Chassis of a pluggable network module, 200,000 a year, 0 to 70 °C. Millimetres from centreline (x), cage stop (y, rearward) and lowest face (z).

Cage: 13.55 ±0.25 wide, z 2.6 to 11.15, the top 0.65 being a lid riveted at x ±5.33, y 36.4. Floor open behind y 37.1, 11.9 wide. Latch post 2.65 x 2.6 x 0.65 from y 2.5 holds 90 N. Earthing springs, 1.75 high, leave both sides at z 7.4, y 6 to 15.

Plug: cavity 11.9 x 6.8 over z 4.2; clip slots 6.3 and 4.06 meet at y −14.8.

Jack insert: 11.7 wide, z 2.8 to 4.2, y −17.2 to −1.9, slid in from the front under the plug; its keel, 8.6 wide, reaches down to z 1.3. Behind y −1.9 its liner, within x ±5.35 and z 3.6 to 7.5, runs on under and beside the board to y 14.8.

Handle: 2.1 holes at y −20, z 1.95, slid on from the right; its detent arms pass x ±5.9, y −17.5, z 12.4 to 12.95. It bears 20 N at 11 mm. Outside its right ear, which ends at x 6.1, the stub carries a rubber ring 2 x 3 x 0.4, squeezed to 0.32, and a washer 1.6 x 3 x 0.15.

Release slider: rails 8.6 wide, z 0.8 to 1.25, moving 2.25 rearward.

Board: 11.5 wide, underside z 4.85.

Post, plug catch and handle pivots all take pull, so one casting carries them. An 11.96 mm opening in a 13.45 mm section leaves walls of 0.75 mm, thinned to 0.6 mm by the draft, which hot-chamber zinc can fill. It is nickel plated to keep a conducting surface.

A front slide forms the plug cavity and the slider's track, so these narrow inward by 0.5°. The post's root has 3.4 mm²; 90 N gives 26 MPa in shear. Its front face is upright to hold the tongue, and its back slopes so that the tongue rides over it.

Both 2.0 mm pivot stubs point right, because the handle slides on from there. Flats on the journals let them leave the die, and the right stub ends in a 1.5 mm tip to be peened. Two round knobs on the nose form the detent. Ledges carry the board's edges, and shelves in the side notches support the earthing springs' tips.

The model, in FreeCAD:

```python
"""Body."""

import FreeCAD as App
import Part
from FreeCAD import Vector
from math import cos, radians, tan

DRAFT = 0.5
SLOPE = tan(radians(DRAFT))
SHUT_OFF = tan(radians(3))  # the lean at which die halves shut on each other
SIDES = (-1, 1)
WIDTH, COLLAR_WIDTH, COLLAR_END = 13.45, 13.75, 15.5
HEIGHT = 8.55
OPENING = 37.1
BELLY, WALL, ROOF, FLOOR, EDGE_R = 2.6, 0.6, 0.65, 0.95, 0.5
TOP, DECK = BELLY + HEIGHT, BELLY + FLOOR
SEAM = TOP - ROOF
TRAY_WIDTH, TRAY_END, LEDGE_X, LEDGE_Y = 11.96, 38.0, 5.15, 15.2
POST_Y, POST_WIDTH, POST_LENGTH, POST_HEIGHT = 2.5, 2.65, 2.6, 0.65
NOSE_TOP, NOSE_FRONT, MOUTH, BROW = TOP + 2.1, -16.4, -18.4, 12.2
STOP_X, SWEEP = 3.3, 1.7
JACK_WIDTH, JACK_FLOOR, JACK_ROOF = 12.1, 4.2, 11.05
JACK_SILL, JACK_END, PASSAGE_ROOF = 2.8, -1.9, 10.5
CLIP_SLOT, CLIP_NECK, CLIP_ROOF = 6.3, 4.06, 12.6
SHOULDER_Y = -14.8
NOTCH_END = -10.8
PIVOT_Y, PIVOT_Z, PLAY = -20.0, 1.95, 0.2
STUB_D = 2.0
LEFT_LUG, RIGHT_LUG, LUG_TOP = (-6.8, -5.8), (4.5, 5.45), 2.75
JOURNALS = [(LEFT_LUG[1], -5.15), (RIGHT_LUG[1], 6.05)]
STUB_FLAT = STUB_D / 2 * cos(radians(45))  # two flats let the journals leave the die
RING_SEAT = (JOURNALS[1][1], 6.42)
WASHER_THICK, TIP_D, TIP_HEAD = 0.15, 1.5, (2.1, 0.3)  # the stub's tip is peened over a washer
BAIL_TOP = 13.0
CRANK = 1.15
LASH = 0.2
DETENT_Y, KNOB_R, RIDGE_R, RIDGE_HIGH, DETENT = -17.5, 0.5, 0.35, 0.15, 0.1  # each leg springs out by DETENT
RIDGE_X = JACK_WIDTH / 2 - RIDGE_HIGH + RIDGE_R
KNOB_X = RIDGE_X - (KNOB_R + RIDGE_R - DETENT)
STROKE = 2 * CRANK - LASH
TRAVEL = STROKE + 0.15  # to the stop
PIN_Z = PIVOT_Z - CRANK
SLIDER_WIDTH = 7.0
FLANGE = 0.65
TRACK_WIDTH = 2 * RIGHT_LUG[0]
LIP = 0.58
RAMP_WIDTH = 5.1
FORK_GAP = 3.1
TINE_TOP = BELLY + 0.15
RIGHT_PRONG = (3.25, 4.3)
PRONG_HEEL = -15.6
BOARD_Z = BELLY + 2.25
BOARD_SHOULDER = 33.6
JOINT_LEAN = (SEAM - BELLY) * SHUT_OFF  # the cover's die parts along the joint between tray and hood, which therefore leans
PILLAR_X = 5.33
PILLAR_Z = 4.25
CATCH_Y, CATCH_SHANK, CATCH_HEAD, CATCH_Z, SEAT_Y = 36.4, (0.8, 0.9), (1.2, 1.3, 0.55), BELLY + 0.7, 35.0
WINDOW_Y = (5.6, 13.0)
WINDOW_WIDTH = 2.3
SIDE_SPRING_Z = 7.4
NOTCH_Y, SHELF_Y, SHELF_X = (WINDOW_Y[0], 15.4), 10.5, 6.48  # the side springs' tips bear on shelves
INSERT_WIDTH = 11.7
COMB_BACK = (-6.4, -5.6)


def span(width, middle=0):
    return middle - width / 2, middle + width / 2


def block(x, y, z):
    """A box between two x, two y and two z."""
    return Part.makeBox(x[1] - x[0], y[1] - y[0], z[1] - z[0], Vector(x[0], y[0], z[0]))


def mirrored(shape):
    """A shape and its mirror image on the left."""
    return shape.fuse(shape.mirror(Vector(0, 0, 0), Vector(1, 0, 0)))


def blocks(x, y, z):
    """A box and its mirror image on the left."""
    return mirrored(block(x, y, z))


def prism(points, direction):
    """Extrudes the polygon through the points."""
    return Part.Face(Part.makePolygon(points + points[:1])).extrude(direction)


def across(corners, x):
    """Extrudes a (y, z) outline between two x."""
    return prism([Vector(x[0], y, z) for y, z in corners], Vector(x[1] - x[0], 0, 0))


def along(corners, y):
    """Extrudes an (x, z) outline between two y."""
    return prism([Vector(x, y[0], z) for x, z in corners], Vector(0, y[1] - y[0], 0))


def section(width, z0, z1, slope=SLOPE):
    """The corners of a cross-section that is width wide at z0 and leans in toward z1."""
    far = width / 2 - slope * abs(z1 - z0)
    return [(-width / 2, z0), (width / 2, z0), (far, z1), (-far, z1)]


def rounded(z0, z1, y, radius):
    """A length of the collar's section, with its two long edges at z1 rounded."""
    solid = along(section(COLLAR_WIDTH, z0, z1), y)
    edges = [e for e in solid.Edges
             if abs(e.CenterOfMass.z - z1) < 1e-6 and abs(e.tangentAt(e.FirstParameter).y) > 0.99]
    return solid.makeFillet(radius, edges)


def sleeve(top, end):
    """The part that enters the cage: a collar, a short lead-in and the narrower rest."""
    stations = [(0, COLLAR_WIDTH), (COLLAR_END, COLLAR_WIDTH), (COLLAR_END + 0.6, WIDTH), (end, WIDTH)]
    outline = [(-1, end), (-1, 0)] + [(width / 2, y) for y, width in stations]  # right half, reaching past the middle
    height = top - BELLY
    return mirrored(prism([Vector(x, y, BELLY) for x, y in outline], Vector(-SLOPE * height, 0, height)))


def stud_end(diameter, head, staked):
    """Radius and height of a stud's end: its head, or the plain length that is upset into it."""
    return (head[0] / 2, head[1]) if staked else (diameter / 2, head[1] * (head[0] / diameter) ** 2)


def jack_room():
    """The inside of the nose: plug and comb, insert, plug's clip, passage for the board, slider's track."""
    rooms = [(JACK_WIDTH, JACK_SILL, JACK_ROOF, COMB_BACK[1]), (JACK_WIDTH, JACK_SILL, JACK_FLOOR, JACK_END),
             (CLIP_SLOT + 0.2, JACK_FLOOR, CLIP_ROOF, -1.0), (JACK_WIDTH, DECK + MOUTH * SLOPE, PASSAGE_ROOF, 0),
             (TRACK_WIDTH, LIP, JACK_FLOOR, JACK_END)]
    room = across([(JACK_END, DECK - 0.35), (JACK_END + 0.7, DECK), (JACK_END, DECK)], span(INSERT_WIDTH))  # lead-in for the card
    for width, z0, z1, end in rooms:
        draft = (end - MOUTH) * SLOPE
        room = room.fuse(Part.makeWedge(
            -width / 2, MOUTH, z0, z0 + draft, -width / 2 + draft,
            width / 2, end, z1, z1 - draft, width / 2 - draft))
    return room


staked = True

# Nose, with its rear corners swept forward
start, finish = Vector(STOP_X, 0, 0), Vector(7, -SWEEP, 0)
chord = finish - start
middle = (start + finish) * 0.5 + Vector(-chord.y, chord.x, 0) * (0.15 / chord.Length)
corner_edges = [Part.Arc(start, middle, finish).toShape()] + Part.makePolygon([finish, Vector(7, 0, 0), start]).Edges
corner = Part.Face(Part.Wire(corner_edges)).extrude(Vector(0, 0, NOSE_TOP))
body = (
    rounded(BELLY, NOSE_TOP, (MOUTH, 0), EDGE_R)
    .fuse(rounded(BELLY, 0, (MOUTH, 0), 0.3))
    .cut(mirrored(corner))
    .fuse(rounded(BELLY, TOP, (-SWEEP, 0), EDGE_R))
    .cut(block(span(15), (MOUTH, NOSE_FRONT), (BROW, NOSE_TOP)))
    .cut(jack_room())
    .cut(block(span(CLIP_NECK), (NOSE_FRONT, SHOULDER_Y), (BROW, NOSE_TOP)))
    .cut(block(span(CLIP_SLOT), (SHOULDER_Y, NOTCH_END), (BROW, NOSE_TOP)))
)
for side in SIDES:
    body = body.fuse(Part.makeCylinder(KNOB_R, BAIL_TOP - BROW - 0.1, Vector(side * KNOB_X, DETENT_Y, BROW)))

# Tray, with ledges for the board and seats for the cover's catches
seat_x = span(CATCH_HEAD[0] + 0.1, PILLAR_X)
body = (
    body.fuse(sleeve(SEAM, TRAY_END))
    .cut(along(section(TRAY_WIDTH, DECK, SEAM, slope=-SLOPE), (0, TRAY_END)))
    .cut(block(span(TRAY_WIDTH), (OPENING, TRAY_END), (BELLY, DECK)))
    .cut(across([(TRAY_END, BELLY), (TRAY_END, SEAM), (TRAY_END - JOINT_LEAN, SEAM)], span(15)))
    .fuse(blocks((LEDGE_X, 6.2), (LEDGE_Y, BOARD_SHOULDER), (DECK, BOARD_Z)))
    .fuse(blocks((seat_x[0] - WALL, 6.2), (BOARD_SHOULDER, OPENING), (DECK, PILLAR_Z - 0.05)))
    .cut(blocks(seat_x, (SEAT_Y, OPENING), (BELLY, CATCH_Z)))
    .cut(blocks(span(CATCH_SHANK[0] + 0.1, PILLAR_X), (CATCH_Y - CATCH_SHANK[1] / 2 - 0.05, OPENING), (CATCH_Z, PILLAR_Z)))
)

# Notches for the side springs, each with a shelf for the spring's tip
low, high = span(WINDOW_WIDTH, SIDE_SPRING_Z)
shelf = [(SHELF_X, low), (7, low), (7, high), (SHELF_X - 0.15, high), (SHELF_X, high - 0.3)]
body = (
    body.fuse(blocks((SHELF_X - WALL - 0.03, 6.2), (SHELF_Y, NOTCH_Y[1]), (DECK, high)))
    .cut(block(span(15), (NOTCH_Y[0], SHELF_Y), (low, high)))
    .cut(block(span(15), NOTCH_Y, (high, SEAM)))
    .cut(mirrored(along(shelf, (SHELF_Y, NOTCH_Y[1]))))
)

# Underside: slider's track, notch for its right prong, grooves for the fork, latch post
triangles = []
for z, width, length in ((BELLY, POST_WIDTH, POST_LENGTH), (BELLY - POST_HEIGHT, 2.2, 1.6)):
    left = Vector(-width / 2, POST_Y, z)
    triangles.append(Part.makePolygon([left, Vector(width / 2, POST_Y, z), Vector(0, POST_Y + length, z), left]))
post = Part.makeLoft(triangles, True, True)
body = (
    body.cut(block(span(SLIDER_WIDTH + PLAY), (MOUTH, 0), (0, FLANGE + 0.1)))
    .cut(block(span(RAMP_WIDTH + 2 * PLAY), (JACK_END, 0), (0, BELLY)))
    .cut(block((0, RIGHT_PRONG[1] + PLAY), (MOUTH, PRONG_HEEL + TRAVEL + PLAY), (0, PIN_Z)))
    .cut(blocks((FORK_GAP / 2 - PLAY, RAMP_WIDTH / 2 + PLAY), (JACK_END, 4.4), (BELLY, TINE_TOP + 0.15)))
    .fuse(post)
)

# Pivot lugs; both stubs point right, so that the bail slides on sideways
tip = PIVOT_Y - STUB_D / 2
for x, chin, heel in ((LEFT_LUG, 1.2, MOUTH - 0.6), (RIGHT_LUG, 0.6, PIVOT_Y)):
    lug = across([(MOUTH, 0), (MOUTH, LUG_TOP), (tip, LUG_TOP), (tip, chin), (heel, 0)], x)
    edges = [e for e in lug.Edges
             if abs(e.CenterOfMass.y - tip) < 1e-6 and abs(e.CenterOfMass.z - LUG_TOP) < 1e-6]
    body = body.fuse(lug.makeFillet(LUG_TOP - PIVOT_Z, edges))
for x in JOURNALS:
    front_low, front_high, back_high, back_low = [
        Vector(x[0], PIVOT_Y + y * STUB_FLAT, PIVOT_Z + z * STUB_FLAT)
        for y, z in ((1, -1), (1, 1), (-1, 1), (-1, -1))
    ]
    flats = Part.makePolygon([front_low, front_high, back_high]).Edges
    arc = Part.Arc(back_high, back_low, front_low).toShape()
    body = body.fuse(Part.Face(Part.Wire(flats + [arc])).extrude(Vector(x[1] - x[0], 0, 0)))
end_radius, end_height = stud_end(TIP_D, TIP_HEAD, staked)
x = RING_SEAT[0]
for radius, length in ((STUB_D / 2, RING_SEAT[1] - RING_SEAT[0]), (TIP_D / 2, WASHER_THICK), (end_radius, end_height)):
    body = body.fuse(Part.makeCylinder(radius, length, Vector(x, PIVOT_Y, PIVOT_Z), Vector(1, 0, 0)))
    x += length

result = body.removeSplitter()
Part.show(result)
```
